Keep the heat of an engine's silencer off a steel petrol tank beside it. Take the hull's middle plane, the silencer's axis and the underside of the hull's rim as datums. The silencer lies crosswise and ends 208 mm from the middle; its axis is 52 mm above the rim's underside, and it is 174 mm long fore and aft and 148 mm high. The tank's near wall is 232 mm from the middle. Its top slopes from 11 mm below the rim's underside, 150 mm behind the axis, to 71 mm below it at the tank's front end, 68 mm ahead. The rim's inner edge is 248 mm from the middle, and it has two 6.6 mm holes at 262 mm, 110 and 20 mm behind the axis, for M6 bolts from above. Rain and vibration are constant. 200 a year.

The silencer faces the tank's near wall and part of its top, so the shield is an angle that covers both. Its upright stands 220 mm from the middle, 12 mm from the silencer and 10 mm from the tank, with air on both sides. It hangs 131 mm down, well below the silencer's underside. The top flange is 56 mm wide and reaches under the rim, which closes the gap above the tank.

It is 200 mm long. It starts 43 mm behind the silencer's rear edge and ends just past the tank's front wall.

One fold in 1.9 mm S235 sheet makes it stiff enough to hang from two bolts. Nobody can hold a nut in there, so M6 weld nuts go under the flange's two 6.6 mm holes. Then the whole piece is zinc plated, since paint would suffer so near the silencer.

The model, in FreeCAD:

```python
"""Heat shield. Hangs from the right rim, with 10 of air between it and the tank.

x to the right from the hull's middle plane, y forward, z up from the ground.
The silencer's axis is at y = 350, and the rim's underside at z = 491.24.
"""

import math
import FreeCAD as App
import Part
from FreeCAD import Vector

T2 = 1.9
T3 = 3.04
T5 = 4.76
FOLD_R = {T2: 2, T3: 4, T5: 6}
CLEAR = {3: 3.2, 4: 4.5, 5: 5.5, 6: 6.6, 8: 9, 10: 11, 12: 13.5}
HULL_TOP = 496
SHIELD_XS, SHIELD_YS, SHIELD_LOW = (220, 276), (220, 420), 360  # between the silencer and the fuel tank
SHIELD_BOLTS = [(262, y) for y in (240, 330)]

(wall, edge), (rear, front), top = SHIELD_XS, SHIELD_YS, HULL_TOP - T5


def at(x, z):
    """A point of the section, which lies in the plane at the front."""
    return Vector(x, front, z)


# The section of the folded sheet; both arcs of the fold share one centre
r = FOLD_R[T2]
cx, cz = wall + T2 + r, top - T2 - r
outer, inner = (r + T2) * math.sqrt(0.5), r * math.sqrt(0.5)
section = Part.Wire([
    Part.LineSegment(at(edge, top), at(cx, top)).toShape(),
    Part.Arc(at(cx, top), at(cx - outer, cz + outer), at(wall, cz)).toShape(),
    Part.LineSegment(at(wall, cz), at(wall, SHIELD_LOW)).toShape(),
    Part.LineSegment(at(wall, SHIELD_LOW), at(wall + T2, SHIELD_LOW)).toShape(),
    Part.LineSegment(at(wall + T2, SHIELD_LOW), at(wall + T2, cz)).toShape(),
    Part.Arc(at(wall + T2, cz), at(cx - inner, cz + inner), at(cx, top - T2)).toShape(),
    Part.LineSegment(at(cx, top - T2), at(edge, top - T2)).toShape(),
    Part.LineSegment(at(edge, top - T2), at(edge, top)).toShape(),
])
shield = Part.Face(section).extrude(Vector(0, rear - front, 0))

for x, y in SHIELD_BOLTS:
    shield = shield.cut(Part.makeCylinder(CLEAR[6] / 2, T2, Vector(x, y, top - T2)))

result = shield
Part.show(result)
```
